- Last gear of a toy car's drive. It turns the wheel's axle and must never slip on it.
- Datum: inner face of the axle's flange, which is 4.6 mm across; distances run inward along the axle.
- Axle: steel, 2 mm, knurled from 0.5 to 5.5.
- Mating pinion: 11 teeth, module 0.4, 20 degrees, shifted out by 0.3 module. It covers the first 2.8 mm, at 7.85 from the axle.
- A fixed bearing post, 4.1 mm across, ends at 6.45 and should stop the axle from moving inward.
- Ratio 28:11.
- Torque: 4.5 mN m running, 18 at stall; 330 rpm.
- Push: 8 N toward the post when a wheel is fitted.
- Two per car make 200,000 a year.

The grip on the axle needs more length than the teeth do, so the gear has a toothed part 2.5 mm wide and a 3.8 mm hub. The bore is 1.95 mm for the 2 mm axle, and the knurl cuts into it. At stall, 18 mN m makes 18 N at the 1 mm radius, spread over 5 mm of knurl.

The hub also fills the space to the post. With 6.3 mm in all, 0.15 mm of play is left, and the hub's end takes the 8 N push.

The 28 teeth are shifted in by 0.3 module to match the pinion. They carry 18 / 5.6 = 3.2 N at stall. The inward shift leaves them 0.6 mm thick at the root and 0.92 mm high. With the whole load at one tip that is 6 × 3.2 × 0.92 / (2.5 × 0.6²) = 20 MPa, still light work for acetal, which yields at about 65 MPa and also runs quietly against the post.

The face toward the flange is recessed by 0.35 mm, so the gate's mark stays below it. A 4.6 mm boss in the middle comes back to full height and meets the flange squarely.

The part in FreeCAD (millimetres):

```python
"""Output gear. The hub's free end, toward the post, lies at z = 0; z runs outward to the axle's flange, the brief's datum, at z = 6.3."""

import math
import FreeCAD as App
import Part
from FreeCAD import Vector


def tan(degrees):
    return math.tan(math.radians(degrees))


def polar(radius, angle):
    return Vector(radius * math.cos(math.radians(angle)), radius * math.sin(math.radians(angle)), 0)


MODULE = 0.4
PRESSURE_ANGLE = 20
SHIFT = 0.3
BACKLASH = 0.03
PINION_TOOTH, WHEEL_TOOTH = (0.95, 1.4), (1.1, 1.2)  # tip and root, in modules: they stay in mesh with all play taken up
STAGES = ((9, 27), (9, 27), (11, 28))  # pinion and wheel, from the motor on
OUTPUT_HUB_L = 3.8
OUTPUT_W = 2.5
OUTPUT_HUB_D = 5.2
WEB_D, WEB_DEPTH = 8, 0.35  # the recess in a gear's outer face, in which the gate's vestige lies
AXLE_D = 2
FLANGE_D = 4.6
PRESS = 0.05  # on the diameter
BORE_LEAD = 0.15


def along_z(at, d, start, end, draft=0.0):
    """A round pin along z through (x, y): d across at its start, it narrows by the draft toward its end."""
    base, direction = Vector(*at, start), Vector(0, 0, 1 if end > start else -1)
    length = abs(end - start)
    if draft:
        return Part.makeCone(d / 2, d / 2 - length * tan(draft), length, base, direction)
    return Part.makeCylinder(d / 2, length, base, direction)


def tip_radius(teeth):
    return MODULE * (teeth / 2 + (PINION_TOOTH[0] + SHIFT if teeth < 17 else WHEEL_TOOTH[0] - SHIFT))


def gear_outline(teeth):
    """The first tooth lies on +x. Pinions are shifted out and wheels in."""
    shift, depth = (SHIFT, PINION_TOOTH[1]) if teeth < 17 else (-SHIFT, WHEEL_TOOTH[1])
    pitch_r, angle = MODULE * teeth / 2, math.radians(PRESSURE_ANGLE)
    base, root, tip = pitch_r * math.cos(angle), pitch_r - MODULE * (depth - shift), tip_radius(teeth)
    thick = MODULE * (math.pi / 2 + 2 * shift * math.tan(angle)) - BACKLASH
    involute = lambda a: math.tan(a) - a
    half = lambda r: math.degrees(thick / (2 * pitch_r) + involute(angle) - involute(math.acos(min(base / r, 1))))
    flank = (base, base + 0.4 * (tip - base), tip)
    edges = []
    for k in range(teeth):
        mid = 360 / teeth * k
        rise = [polar(r, mid - half(r)) for r in flank]
        fall = [polar(r, mid + half(r)) for r in reversed(flank)]
        foot = polar(root, mid + half(base))
        edges += [
            Part.LineSegment(polar(root, mid - half(base)), rise[0]).toShape(),
            Part.Arc(*rise).toShape(),  # an arc through three points of the involute
            Part.LineSegment(rise[-1], fall[0]).toShape(),
            Part.Arc(*fall).toShape(),
            Part.LineSegment(fall[-1], foot).toShape(),
            Part.LineSegment(foot, polar(root, mid + 360 / teeth - half(base))).toShape(),
        ]
    return Part.Face(Part.Wire(edges))


def bore(d, start, end, lead=BORE_LEAD):
    """A hole along z with a lead-in at both mouths."""
    points = [(0, start), (d / 2 + lead, start), (d / 2, start + 2 * lead), (d / 2, end - 2 * lead), (d / 2 + lead, end), (0, end), (0, start)]
    profile = Part.Face(Part.makePolygon([Vector(x, 0, z) for x, z in points]))
    return profile.revolve(Vector(0, 0, 0), Vector(0, 0, 1), 360)


face = OUTPUT_HUB_L + OUTPUT_W
gear = along_z((0, 0), OUTPUT_HUB_D, 0, OUTPUT_HUB_L, -1)
outline = gear_outline(STAGES[2][1])
outline.translate(Vector(0, 0, OUTPUT_HUB_L))
gear = gear.fuse(outline.extrude(Vector(0, 0, OUTPUT_W))).removeSplitter()
gear = gear.cut(along_z((0, 0), WEB_D, face, face - WEB_DEPTH, 10))
gear = gear.fuse(along_z((0, 0), FLANGE_D, face - WEB_DEPTH, face)).removeSplitter()
gear = gear.cut(bore(AXLE_D - PRESS, 0, face))

result = gear.removeSplitter()
Part.show(result)
```
